A motor reducer turns the top of a rack carrier through this gear, which meshes with a ring of 176 outer teeth, module 3 and 20 degrees, at 300 mm centres. Heights count from the shoulder of the reducer's 16 mm shaft: the shaft is 15.5 long, with a 5 mm key that stands 2 mm out and an M6 thread in its end for a 24 mm washer, 5.5 thick; a deck with a 50 mm opening lies at 3, the ring's teeth run from 6 to 23, and a lid closes the space at 25. The ring needs up to 400 Nm, in both directions and with little backlash, and 300 gears are made a year.

Centres of 300 mm and 176 teeth leave 24 for the pinion, enough to avoid undercut. The tooth force is 400 / 0.264 = 1.5 kN. Over the 16 mm that really mesh, that gives about 94 MPa at the root. The few teeth here meet the ring's over seven times a turn, so wear matters more than strength. I hob 16MnCr5, case-harden it and grind the bore.

A 36 mm hub, 5 high, stands in the deck's opening and lifts the 78 mm toothed part 2 mm clear of the deck. The teeth are 17 wide and thinned by 0.15 for backlash.

The seat for the washer lies 16 up, so the washer clamps the gear and not the shaft's end. A 28 mm recess hides it, and the top at 22 stays below the lid. The key is the weak spot: 54.5 Nm at an 8 mm radius is 6.8 kN, or about 220 MPa on its flank at peak.

CAD program (FreeCAD, mm):

```python
"""Pinion."""

import math
import FreeCAD as App
import Part
from FreeCAD import Vector

LEAD_IN = 0.5
MODULE = 3
PINION_TEETH = 24
BACKLASH = 0.15
PINION_BORE = 16
PINION_SEAT = 16
PINION_RECESS = 28
KEY = 5
TOOTH_W = 17
PINION_HUB = 5
PINION_HUB_D = 36
PINION_H = PINION_HUB + TOOTH_W


def polar(r, angle):
    a = math.radians(angle)
    return Vector(r * math.cos(a), r * math.sin(a), 0)


def teeth(count, backlash):
    """Involute teeth of 20 degrees; one points along x."""
    pitch, tip, root = MODULE * count / 2, MODULE * (count / 2 + 1), MODULE * (count / 2 - 1.25)
    base = pitch * math.cos(math.radians(20))
    roll = lambda r: math.sqrt((r / base) ** 2 - 1) - math.acos(base / r)
    half = lambda r: math.degrees((math.pi * MODULE / 2 - backlash) / 2 / pitch + roll(pitch) - roll(max(r, base)))
    low, edges = max(root, base), []
    for k in range(count):
        at = lambda r, s: polar(r, k * 360 / count + s * half(r))
        if low > root:
            edges.append(Part.LineSegment(at(root, -1), at(low, -1)).toShape())
        edges.append(Part.Arc(at(low, -1), at(pitch, -1), at(tip, -1)).toShape())
        edges.append(Part.LineSegment(at(tip, -1), at(tip, 1)).toShape())
        edges.append(Part.Arc(at(tip, 1), at(pitch, 1), at(low, 1)).toShape())
        if low > root:
            edges.append(Part.LineSegment(at(low, 1), at(root, 1)).toShape())
        edges.append(Part.LineSegment(at(root, 1), polar(root, (k + 1) * 360 / count - half(root))).toShape())
    return Part.Face(Part.Wire(edges))


def keyed(d, key, high, length):
    """A shaft or bore with its DIN 6885 key along +x."""
    shaft = Part.makeCylinder(d / 2, length)
    return shaft.fuse(Part.makeBox(d / 2 + high, key, length, Vector(0, -key / 2, 0))).removeSplitter()


p = teeth(PINION_TEETH, BACKLASH).translated(Vector(0, 0, PINION_HUB)).extrude(Vector(0, 0, TOOTH_W))
p = p.fuse(Part.makeCylinder(PINION_HUB_D / 2, PINION_HUB)).removeSplitter()
p = p.cut(keyed(PINION_BORE, KEY, 2.3, PINION_H))
p = p.cut(Part.makeCylinder(PINION_RECESS / 2, PINION_H, Vector(0, 0, PINION_SEAT)))
p = p.cut(Part.makeCone(PINION_BORE / 2 + LEAD_IN, PINION_BORE / 2, LEAD_IN))

result = p.removeSplitter()
Part.show(result)
```
